The rear wall of a drone's cargo box is to be designed, 50 a year. Heights are from the box's underside. The box is 400 mm high and 686 mm wide over its walls, with upright corners of 23 mm radius. The wall stands inside the rims of an ASA floor and roof, which reach up to 27 mm and down to 373 mm and are rounded inside next to the sheet, up to 9 mm from the box's outside. Corner trims lap 22 mm over the flat of the wall on its outside. A door, 592 mm wide and centred, shuts against the outside from 28 to 368 mm. Loads up to 500 mm wide and 280 mm high slide out over floor ribs 27 mm high and, 7 mm inside the wall, an aluminium tube with its top at the same height, which carries them over the sill; the wall itself carries no freight. It stands in sun and rain.

The wall only closes the box and gives the door a face to shut on, so it is a flat 1 mm ASA sheet, cut on a router. ASA welds with solvent to floor, roof and trims of the same plastic.

It is 640 mm wide, which ends it where the corners begin to curve, under the trims. It is 380 mm high, from 10 to 390 mm. That keeps its edges off the rounded feet of the rims and leaves 17 mm of flat lap in each for the weld.

The doorway is 556 x 326 mm. Its sill is at 27 mm, level with the ribs, so freight meets no step, and the strip below it is backed by the floor's rim over its whole height. A 500 mm load has 28 mm free on each side. The door laps 18 mm over the sides and 15 mm over the top; at the sill it has no lap and leaves a 1 mm gap. The opening's corners have a 10 mm radius, since a sharp corner in thin sheet starts a crack.

CAD program (CadQuery, mm):

```python
"""Door frame, drawn flat: x across, y up from the box's mid-height (200 mm above its underside), z inward from the outer face."""

import cadquery as cq

BOX_H = 400
BOX_W = 686
BOX_R = 23
RIM_H = 27
PANEL_T = 1
PANEL_SHORT = 10
DOORWAY = (556, 326)
DOOR_R = 10
DOORWAY_Z = RIM_H + (DOORWAY[1] - BOX_H) / 2
width = BOX_W
opening = DOORWAY

doorway = (
    cq.Workplane("XY")
    .center(0, DOORWAY_Z)
    .rect(*opening)
    .extrude(PANEL_T)
    .edges("|Z")
    .fillet(DOOR_R)
)

wall = (
    cq.Workplane("XY")
    .rect(width - 2 * BOX_R, BOX_H - 2 * PANEL_SHORT)
    .extrude(PANEL_T)
    .cut(doorway)
)

result = wall
```
